Please design the pivot on which a push-pull link turns at the knee of a humanoid robot. It stands in the end of an aluminium lever plate, 13 mm thick and rounded to 30 mm across there; the plate will be bored to suit you. Measure from the plate's inner face. That face lies against the shin, so nothing may stand out of it.

The link's eye has a dry bush of 14 mm bore and 8 mm length, and occupies 13.5 to 21.5 mm. It must come off for service while the pivot stays in place, and everything has to end by 28 mm. The link pulls and pushes with up to 6.5 kN, square to the pivot, and turns on it through 140°. Sixty are needed each year.

The pin overhangs, so bending rules. It is turned from tempered 42CrMo4 bar, and the two fitted diameters are ground. The journal is 13.97 mm for the bush and 8.2 mm long. The link's force acts 4 mm from its shoulder, and an M6 thread runs up the middle: 6,500 × 4 / 260 mm³ = 100 MPa, which is easy for this steel. But this bending peaks and reverses in the corner between journal and shoulder, whose notch the 100 MPa leaves out, and no wheel can grind that corner sharp. So it has a radius of 0.3 mm; the notch then raises the 100 MPa to about 240, and this steel bears some 450 in reversed bending. A plain bush would ride up on the radius and use up the link's 0.2 mm of end play, so the link's designer is asked for a chamfer of 0.5 mm on the bush's bore, at the end that meets the shoulder.

Aluminium is the weaker partner, so the seat is larger than the journal: 18 mm, pressed in with 0.04 mm over about 11 mm of length. The tilting load then peaks near 210 MPa in the plate. The step from 18 to 14 mm also forms the shoulder for the link.

A flat head of 21 mm, sunk 0.2 mm below the plate's inner face, stops the pin from being drawn through. The M6 thread takes a screw and washer that hold the link, so it comes off without disturbing the press fit.

CAD program (build123d, mm):

```python
"""Cheek pin. Pressed through the lever plate from its inner face, up to its head; the link runs between its shoulder and a screwed washer"""

from dataclasses import dataclass
from build123d import *

Z = Vector(0, 0, 1)
SLIP = 0.03  # pilots and pins that slide in, off the shaft
HEAVY_PRESS = 0.04  # of the knee's cheek pin
LEAD_IN = 0.4
END_PLAY = 0.2  # beside the link's eye; the head is sunk by as much
JOURNAL_FILLET = 0.3  # radius between journal and shoulder; a chamfer of 0.5 on the link's bush clears it
PITCH = {2.5: 0.45, 3: 0.5, 4: 0.7, 5: 0.8, 6: 1, 8: 1.25}
TAP_DRILL = {2.5: 2.05, 3: 2.5, 4: 3.3, 5: 4.2, 6: 5, 8: 6.8}
BUTTON = "ISO7380"


@dataclass
class Screws:
    """Like screws: where their heads bear, the way they point, and how much they clamp."""
    kind: str
    d: float
    length: float
    grip: float
    way: Vector
    spots: list


SHIN_HALF = 13
CHEEK_OUT = 26
LINK_T = 8
LINK_PIN_D = 14
LINK_X = CHEEK_OUT + 0.5
LINK_OUT = LINK_X + LINK_T + END_PLAY
LINK_WASHER = (6.4, 18, 1.6)
LINK_SCREW = Screws(BUTTON, 6, 10, LINK_WASHER[2], -Z, [(0, 0, LINK_WASHER[2])])  # from a journal's end
CHEEK_PIN_SEAT, CHEEK_PIN_HEAD = 18, (21, 2)


def turned(profile, at=Plane.XY, mode=Mode.ADD):
    """Revolves a profile of (diameter, z) about the z axis of a plane."""
    section_face = at * (Plane.XZ * Face(Wire.make_polygon([(d / 2, z) for d, z in profile])))
    revolve(section_face, Axis(at.origin, at.z_dir), mode=mode)


def holes(spots, way, profile, at=Plane.XY, mode=Mode.SUBTRACT):
    """A hole of the profile (diameter, depth) at each spot."""
    points = [(0, profile[0][1]), *profile] + ([(0, profile[-1][1])] if profile[-1][0] else [])
    hole = Solid.revolve(Plane.XZ * Face(Wire.make_polygon([(d / 2, z) for d, z in points])), 360, Axis.Z)
    add([at.location * Plane(origin=spot, z_dir=way).location * hole for spot in spots], mode=mode)


def tapped(screws, at=Plane.XY, drill_through=0):
    """Blind threads for the screws; the tap drill may run on through a wall `drill_through` thick."""
    d, core = screws.d, TAP_DRILL[screws.d]
    thread = screws.length + 2 * PITCH[d]
    floor = thread + 2 * PITCH[d]
    end = [(core, screws.grip + drill_through)] if drill_through else [(core, floor), (0, floor + 0.3 * core)]
    holes(screws.spots, screws.way, [(d, screws.grip), (d, thread), (core, thread), *end], at)


(head, thick), tight, journal = CHEEK_PIN_HEAD, CHEEK_PIN_SEAT + HEAVY_PRESS, LINK_PIN_D - SLIP
shoulder, end = LINK_X - SHIN_HALF, LINK_OUT - SHIN_HALF
with BuildPart() as pin:
    turned([(0, END_PLAY), (head, END_PLAY), (head, thick), (tight, thick), (tight, shoulder - LEAD_IN), (tight - LEAD_IN, shoulder),
            (journal, shoulder), (journal, end - LEAD_IN), (journal - 2 * LEAD_IN, end), (0, end)])
    fillet(pin.edges().filter_by(GeomType.CIRCLE).sort_by_distance((journal / 2, 0, shoulder))[0], JOURNAL_FILLET)
    tapped(LINK_SCREW, Plane.XY.offset(end))

result = pin.part
```
